Two hydraulic cylinders raise the tilting table of a stone saw. Each one's foot turns on a 35 mm pin between two of these lugs; please design the lug.

Take the pin's axis as datum. A steel box beam, 180 mm deep and 220 high with 16 mm corner radii, lies behind it. Its front face is 100 mm behind the axis and its underside 70 mm above. The floor is 80 mm below the axis.

The cylinder leaves forward and upward, at 20° above level with the table flat and 31° with it raised. Its barrel, wider than the gap between the lugs, begins 39 mm from the axis.

Lifting a full slab pushes each lug rearward and down with 21 kN. If the table jams, flat or raised, the relief valve allows 40 kN. Slurry drips here. We need 240 a year.

The pin sits below and in front of the beam, so the lug has to reach round the beam's lower front corner. I cut it from 20 mm S355 plate by laser and weld it on. The laser leaves the pin's hole 3 mm small, and each pair is bored in line to 35 mm after welding, because a laser-cut hole this deep is too rough and tapered for the pin. It runs 150 mm along the underside and 42 mm up the front face, which gives welds in two directions.

The eye's radius is 36 mm, 3 mm short of the barrel at every angle. On the pin, 40 kN / (20 x 35) = 57 MPa.

The beam's corner is rounded, so the weld along the underside begins 16 mm behind the front face. The weakest section runs from there to the lower edge, if the short weld up the front is not counted on. It is 63 mm deep, and the push passes 81 mm from its middle. At 40 kN that bends it to 40,000 x 81 / 13,400 = 242 MPa, and direct compression brings it to about 265. S235 this thick yields at 225, so a jam would bend it for good even with the table flat. With the table raised, the push passes 99 mm away and a jam gives about 315 MPa, 40% past that yield. A normal lift gives 140 MPa.

So S235 is too weak for a jam, and I chose S355, which yields at 345 MPa in this thickness. The worst jam stays 30 MPa, or 9%, below that. S355 welds to the beam with the same wire as S235.

The model, in CadQuery:

```python
"""Base lug, drawn on its side: the origin is on the pin's axis, x runs rearward, y up and z along the pin."""

import math
import cadquery as cq

BEAM_W = 180
BASE_LOW = 150
CYLINDER_BEAM_Y = 490
PIN = 35
LUG_T = 20  # S355 plate: S235 would yield if the table jams
LUG_R = 36
CYLINDER_FOOT = (300, 80)


def polar(r, angle):
    return r * math.cos(math.radians(angle)), r * math.sin(math.radians(angle))


def touch(point, r, side):
    """Where a line from the point touches a circle about the origin, anticlockwise of it for side 1."""
    return polar(r, math.degrees(math.atan2(point[1], point[0]) + side * math.acos(r / math.hypot(*point))))


def lug_sketch(r, points, bore):
    """An eye about the origin that runs out to the points, given anticlockwise."""
    start, end = touch(points[0], r, -1), touch(points[-1], r, 1)
    sides = cq.Workplane("XY").moveTo(*start)
    for point in [*points, end]:
        sides = sides.lineTo(*point)
    return sides.tangentArcPoint(start, relative=False).close().moveTo(0, 0).circle(bore / 2)


face, under = CYLINDER_BEAM_Y - BEAM_W / 2 - CYLINDER_FOOT[0], BASE_LOW - CYLINDER_FOOT[1]
# wraps the cylinder beam's lower front corner
lug = lug_sketch(
    LUG_R,
    [(face + 150, under - 20), (face + 150, under), (face, under), (face, under + 42), (face - 40, under + 42)],
    PIN,
).extrude(LUG_T / 2, both=True)

result = lug
```
